Two of these half frames a year, one for each side of a submersible, stand across the craft between a round pressure hull and the outer fairing. Sizes are from the hull's axis, outboard and up.

- Hull: radius 750, welded to the frame.
- Fairing rail: inner face at 1075 outboard. Deck underside: 762 up. The two meet in a round of about 190.
- Battery pod: radius 279.5, axis at 870 outboard and 880 down; keep clear.
- Gas bottle: 180 across in a rubber liner of 192, at 850 outboard and 540 up; 46 kg, shared with another frame.
- Bushed ways: 90 across for cables at (700, -500), 60 for hoses at (792, -40).
- The frame closes one end of a ballast tank that spans 830 to 1025 outboard and -560 to 430 in height.
- Foam on its faces lifts about 1.5 kN. Sea water.

Everything this frame does lies in one plane, so it is a single flat S355 plate, 12.7 thick, cut to outline and welded to the hull. With no bends or tapped holes, the same piece turned over serves the other side.

The tank decides where the plate stays whole. The hose way ends at 822 outboard, the cable way at 745, and the bottle hole begins at 444 up, so all three miss the tank's end and need no covers.

The inner edge follows the hull at radius 750.05. Abreast of the hull's axis 325 mm of plate remain. The outer top corner has a radius of 190 to follow the fairing, and still leaves about 125 beside the bottle hole. The lower edge runs level at 583 down, which clears the pod by 17, and slopes down inboard of it to reach round the hull.

The part in CadQuery (millimetres):

```python
"""Mid frame. The sketch's x runs outboard from the hull's axis; its y is counted from 1520 below that axis, and runs up."""

import cadquery as cq

SKIN = 3.04
PLATE_6 = 6.35
PLATE_13 = 12.7
GAP = 0.2
HULL_R = 750
CHAMBER_Z = 1520
FOOT_Z = 924
S2 = 3590
S3 = 4270
AFT_BEAM, WIDEST, TAPER, DECK, SHOULDER = 1040, 1090, 0.075, 2285, 190
MID_FRAME = 4200
FRAME_INNER, FRAME_FOOT = 300, FOOT_Z + PLATE_13
CABLE_WAY = (700, 1020)
WAY_D = 90
HOSE_WAY = (792, 1480)
HOSE_WAY_D = 60
BOTTLE_HOLE = 192
OXYGEN_AT = (850, 2060)


def between(line, x):
    """The height of a line at x."""
    a, b = next(((a, b) for a, b in zip(line, line[1:]) if x <= b[0]), line[-2:])
    return a[1] + (b[1] - a[1]) * (x - a[0]) / (b[0] - a[0])


def beam(x):
    """Half the beam over the side panels."""
    return between([(0, AFT_BEAM), (S2, AFT_BEAM), (S3, WIDEST), (S3 + 1000, WIDEST - 1000 * TAPER)], x)


def frame_side(x):
    return min(beam(x - PLATE_13 / 2), beam(x + PLATE_13 / 2)) - SKIN - PLATE_6 - 0.05


WAYS = [(CABLE_WAY, WAY_D), (HOSE_WAY, HOSE_WAY_D)]
inner = FRAME_INNER
low = 780
bottles = [OXYGEN_AT]

side, top = frame_side(MID_FRAME), DECK - SKIN
part = (
    cq.Workplane("XY")
    .polyline([(inner, low), (inner + 100, low), (520, FRAME_FOOT), (side, FRAME_FOOT), (side, top), (inner, top)])
    .close()
    .extrude(PLATE_13)
    .edges("|Z and >X and >Y")
    .fillet(SHOULDER)
)
part = part.cut(cq.Workplane("XY").center(0, CHAMBER_Z).circle(HULL_R + GAP / 4).extrude(PLATE_13))
for centre, diameter in [*WAYS, *[(at, BOTTLE_HOLE) for at in bottles]]:
    part = part.cut(cq.Workplane("XY").center(*centre).circle(diameter / 2).extrude(PLATE_13))

result = part
```
